- Job: take 19 V at 1.5 A from a docking station into a small mobile robot. There are two on each robot, so 6,000 a year.
- Datum: the axis of an M3 screw, at the underside of the robot's plastic floor.
- The floor ends 9 mm behind the axis. From there a wall rises, leaning 18° backward.
- The dock's flat, upright plate arrives from behind, between 0 and 15 mm above the datum. It pushes the contact 1 mm toward the wall and then stops.
- At least 1 N of contact force is wanted, and the part must spring back every time.
- Dry rooms, household dust, daily docking.
- No press tool is available.

The part has to conduct and be its own spring, so it is phosphor bronze strip, 0.3 mm thick and 10 mm wide. Laser cutting and one bend need no die. Tumbling takes off the burr, and nickel plating keeps the touching face clean.

A flat foot with a 3.4 mm hole lies under the floor. Just behind the floor's edge the strip turns up into a 14 mm leg at 62° to the floor. The wall stands at 72°, so the gap opens to nearly 3 mm at the tip, and that is the room to spring.

The free length is about 13.3 mm. A level push of 1 mm bends the sloping leg by 1 / sin 62° = 1.13 mm. That takes 3 x 110,000 x 0.0225 x 1.13 / 13.3³ = 3.6 N across the leg, at about 320 MPa in the bend. Spring-hard strip takes that without setting. The inside bend radius is 1 mm, over three times the thickness.

The model, in CadQuery:

```python
"""Charging contact. A foot under the tub's floor, and a spring leg that stands off the recess's wall."""

import math
import cadquery as cq

CLEAR_3 = 3.4
RECESS_Y = 71
CONTACT_Y = 62
CONTACT_W = 10
CONTACT_T = 0.3
CONTACT_R = 1
CONTACT_LEG = 14
CONTACT_BEND = 62


def sin(degrees):
    return math.sin(math.radians(degrees))


def cos(degrees):
    return math.cos(math.radians(degrees))


CONTACT_FOOT = (-5, RECESS_Y - CONTACT_Y + 0.5)

back, knee = CONTACT_FOOT
miter = CONTACT_T / 2 * math.tan(math.radians(CONTACT_BEND / 2))
inner = (knee - miter, 0)
outer = (knee + miter, -CONTACT_T)

# the middle of the leg's tip, and half the sheet's thickness across it
tip_y = knee + CONTACT_LEG * cos(CONTACT_BEND)
tip_z = CONTACT_LEG * sin(CONTACT_BEND) - CONTACT_T / 2
across_y = CONTACT_T / 2 * sin(CONTACT_BEND)
across_z = CONTACT_T / 2 * cos(CONTACT_BEND)

contact = (
    cq.Workplane("YZ")
    .polyline([
        (back, -CONTACT_T),
        outer,
        (tip_y + across_y, tip_z - across_z),
        (tip_y - across_y, tip_z + across_z),
        inner,
        (back, 0),
    ])
    .close()
    .extrude(CONTACT_W / 2, both=True)
    .edges("|X").edges(cq.selectors.NearestToPointSelector((0, *inner)))
    .fillet(CONTACT_R)
    .edges("|X").edges(cq.selectors.NearestToPointSelector((0, *outer)))
    .fillet(CONTACT_R + CONTACT_T)
    .cut(cq.Workplane("XY").cylinder(3, CLEAR_3 / 2))
)

result = contact
```
